- A grab handle for the cab door of a 1:12 model excavator: it must look right and really open the door.
- Door: painted steel sheet, 1 mm thick, flat outside.
- The handle's middle is 48 mm from the hinge axis and 13 mm above the door's lower edge.
- The window's rubber rim begins 18 mm above that edge. The door's front edge is 26 mm ahead of the handle's middle.
- A small magnet, 66 mm from the hinge axis, holds the door shut with about 3.5 N.
- Opened with a fingernail, by adults, indoors.
- 200 needed each year.

Opening the door takes 3.5 N x 66 / 48 = 4.8 N at the handle. That is little enough for glue on the door's flat face, which saves holes through 1 mm sheet and nuts behind it.

The handle is a bridge 20 mm long and 3 mm wide. Its two feet, 3.5 mm long each, give 21 mm² of glue. Between them 13 mm is open, and 1.8 mm high, so a fingernail gets under the bar. The bar is 1.6 mm thick. Taken as freely supported, it bends with 4.8 x 13 / 4 = 16 N mm, which makes 12 N/mm² in its 3 x 1.6 mm section, well within PA12.

It stands out only 3.4 mm, in scale with the door, and its outer corners are rounded to 1.5 mm. Its top edge stays 3.5 mm below the window's rim. Printing in nylon powder, dyed black, suits 200 a year; a mould would not pay for itself.

The model, in build123d:

```python
"""Door handle. The origin is its middle, on the door's outer face; X runs along the door, Y up it and Z out from it."""

import math
from build123d import *

def polar(radius, degrees, centre=(0, 0)):
    return centre[0] + radius * math.cos(math.radians(degrees)), centre[1] + radius * math.sin(math.radians(degrees))


def heading(a, b):
    return math.degrees(math.atan2(b[1] - a[1], b[0] - a[0]))


def turning(a, b, c):
    return (heading(b, c) - heading(a, b) + 180) % 360 - 180


def path(points, closed=False):
    """Lines through (x, y) points; a third number rounds that corner."""
    corners, edges = [], []
    for k, p in enumerate(points):
        if len(p) < 3:
            corners.append([p])
            continue
        a, c = points[k - 1], points[(k + 1) % len(points)]
        turn = turning(a, p, c)
        back = p[2] * math.tan(math.radians(abs(turn) / 2))
        middle = polar(math.hypot(back, p[2]) - p[2], heading(a, p) + turn / 2 + math.copysign(90, turn), p)
        corners.append([polar(back, heading(p, a), p), middle, polar(back, heading(p, c), p)])
    for k, corner in enumerate(corners):
        if len(corner) == 3:
            edges.append(Edge.make_three_point_arc(*corner))
        if closed or k + 1 < len(corners):
            edges.append(Edge.make_line(corner[-1], corners[(k + 1) % len(corners)][0]))
    return Wire(edges)


def outline(points):
    """A face inside those points, looking up +Z."""
    area = sum(a[0] * b[1] - b[0] * a[1] for a, b in zip(points, points[1:] + points[:1]))
    return Face(path(points if area > 0 else points[::-1], closed=True))


with BuildPart() as handle:
    extrude(Plane.XZ * outline([(-10, 0), (-6.5, 0), (-6.5, 1.8), (6.5, 1.8), (6.5, 0), (10, 0), (10, 3.4, 1.5), (-10, 3.4, 1.5)]), amount=1.5, both=True)

result = handle.part
```
